A welded gantry column is never quite flat, yet it must sit true on two rail guide blocks. Please design the seat between the column's 15 mm steel plate and one block.

With the block's centre as datum: its steel body is 58 mm along the rail and 48 mm across, with four M6 threads, 8 mm deep, on a 35 mm square. The screws are 25 mm long and come through the column plate from its far side. The column's two seats must end up in one plane. Each block carries up to about 1.7 kN of gantry weight and cutting force, acting along the seat's face. Yearly need: 240.

Facing the whole column plate would remove a lot of metal to true two small areas. A raised pad under each block limits the cut to what matters. It is S235 flat bar, so it welds to the plate without trouble, sawn to 60 × 50 mm. That leaves 1 mm around the block's steel body.

The finished thickness is 4 mm, and the screws set it: 25 mm less 15 mm of plate and 4 mm of pad leaves 6 mm of thread in the block, short of the hole's 8 mm bottom. A thicker pad would take that thread away.

Both pads are faced in one clamping after welding, which puts them in one plane. The four 6.6 mm holes are drilled through pad and plate together, so they line up however the pad was tacked.

CAD program (CadQuery, mm):

```python
"""Block pad."""

import cadquery as cq


CLEAR = {5: 5.5, 6: 6.6, 8: 9, 10: 11, 16: 17.5}  # ISO 273, medium
BLOCK_HOLES = 35
BLOCK_PAD = (60, 50, 4)  # a Y block's seat on the column plate, milled after welding

plate = (
    cq.Workplane("XY")
    .box(*BLOCK_PAD, centered=(True, True, False))
    .faces(">Z")
    .workplane()
    .rarray(BLOCK_HOLES, BLOCK_HOLES, 2, 2)
    .hole(CLEAR[6])
)

result = plate
```
